- Job: the moving jaw of a clamp that holds a grab rail on a bathtub's wall. It also rests the rail on the rim.
- Datum: centre of the handle's seat. x is level, drops run down; positions are with the jaws closed. This jaw opens 62.5 mm toward -x.
- Above it: the fixed jaw's flat strap, underside at drop 4.76 mm. The fixed leg's inner face is at x = 85.2 mm.
- Anchor bolt: M8, upright through the datum, fitted from below, with a 20 mm washer and a 13 mm head under this jaw.
- Draw bolt: M8 along x, drop 23.5 mm, tip at x = 8.3 mm. It pulls this jaw toward +x.
- Wall pad: 112 x 31 x 4 mm, drops 65 to 177 mm, rubber face at x = -18.2 mm.
- Rim pad: 55 x 31 x 4 mm, x = 19 to 74 mm, resting on the rim at drop 44.5 mm.
- Loads: 550 N down; 250 N on the wall pad.
- Wet. 60,000 a year.

A single strip of S355MC, 31.75 x 4.76 mm, is slotted, cropped and bent three times into leg, strap, web and a foot folded back under the strap. This grade bends to half its thickness, so it takes the 4 mm inside radius, where plain S355 may crack. No welds or nuts are needed, because the web is tapped M8. Its 3.8 turns are ample for 250 N, and tapping after bending keeps the thread true.

The slot is 70.5 x 9 mm: the travel plus the bolt's 8 mm, so its ends act as stops. The foot ends at x = 19 mm, which lets the anchor bolt come up past it.

With the load on the foot's tip, the web's tapped hole sees 550 N x 61.9 mm / 90 mm³ = 378 MPa. Clamping at the pad's middle puts 250 N x 114 mm / 86 mm³ = 331 MPa on the slotted strap. Yield is 355, so the first case passes only if the wall pad takes a share, which needs a load test.

Polish and chrome plating follow.

The part in CadQuery (millimetres):

```python
"""Sliding jaw."""

import cadquery as cq

BOLT_D = 8
PITCH = 1.25
CLEAR_D = 9
BAR_W, BAR_T = 31.75, 4.76
BEND_R = 4  # inside; rounded for the die
CROP_R = 17  # round ends
FIXED_X = 90  # outer face of the fixed leg, which is square where the draw bolt's head seats
SLIDING_X, SLIDING_DROP = -27, 177  # outer face and tip of the sliding leg
WEB_X = FIXED_X - BAR_T - 2  # outer face of the web, jaws closed
FOOT_TIP, FOOT_DROP = 19, 40.5  # tip and sole of the foot
DRAW_DROP = 23.5
TRAVEL = 50 * PITCH  # the pads' tips stand 95 to 157.5 mm apart, and clamp straight-sided walls of 105 to 155 mm
SLOT_L = TRAVEL + BOLT_D

# Flat bar, bent: up the leg, along the strap, down the web and back along the foot
outer_r = BEND_R + BAR_T
jaw = (
    cq.Workplane("XY")
    .moveTo(SLIDING_X, -SLIDING_DROP)
    .lineTo(SLIDING_X, -BAR_T - outer_r)
    .tangentArcPoint((outer_r, outer_r))
    .lineTo(WEB_X - outer_r, -BAR_T)
    .tangentArcPoint((outer_r, -outer_r))
    .lineTo(WEB_X, -FOOT_DROP + outer_r)
    .tangentArcPoint((-outer_r, -outer_r))
    .lineTo(FOOT_TIP, -FOOT_DROP)
    .lineTo(FOOT_TIP, -FOOT_DROP + BAR_T)
    .lineTo(WEB_X - BAR_T - BEND_R, -FOOT_DROP + BAR_T)
    .tangentArcPoint((BEND_R, BEND_R))
    .lineTo(WEB_X - BAR_T, -2 * BAR_T - BEND_R)
    .tangentArcPoint((-BEND_R, BEND_R))
    .lineTo(SLIDING_X + BAR_T + BEND_R, -2 * BAR_T)
    .tangentArcPoint((-BEND_R, -BEND_R))
    .lineTo(SLIDING_X + BAR_T, -SLIDING_DROP)
    .close()
    .extrude(BAR_W / 2, both=True)
)

# Both ends cropped round; the cropping tool has the bar's tip at its origin and the bar along +x
crop = (
    cq.Workplane("XY")
    .box(CROP_R + BAR_T, 2 * BAR_T, 2 * CROP_R)
    .translate(((CROP_R - BAR_T) / 2, 0, 0))
    .cut(cq.Workplane("XZ").center(CROP_R, 0).circle(CROP_R).extrude(2 * BAR_T, both=True))
)
leg, foot = SLIDING_X + BAR_T / 2, BAR_T / 2 - FOOT_DROP
jaw = jaw.cut(crop.rotate((0, 0, 0), (0, 0, 1), 90).translate((leg, -SLIDING_DROP, 0)))
jaw = jaw.cut(crop.translate((FOOT_TIP, foot, 0)))

slot = (
    cq.Workplane("XZ", origin=(TRAVEL / 2, -BAR_T, 0))
    .slot2D(SLOT_L, CLEAR_D)  # its ends stop on the anchor bolt
    .extrude(BAR_T)
)
draw_hole = (
    cq.Workplane("YZ", origin=(WEB_X, -DRAW_DROP, 0))
    .circle(BOLT_D / 2)  # tapped M8: 3.8 turns bear far more than the legs can press
    .extrude(-BAR_T)
)

result = jaw.cut(slot).cut(draw_hole)
```
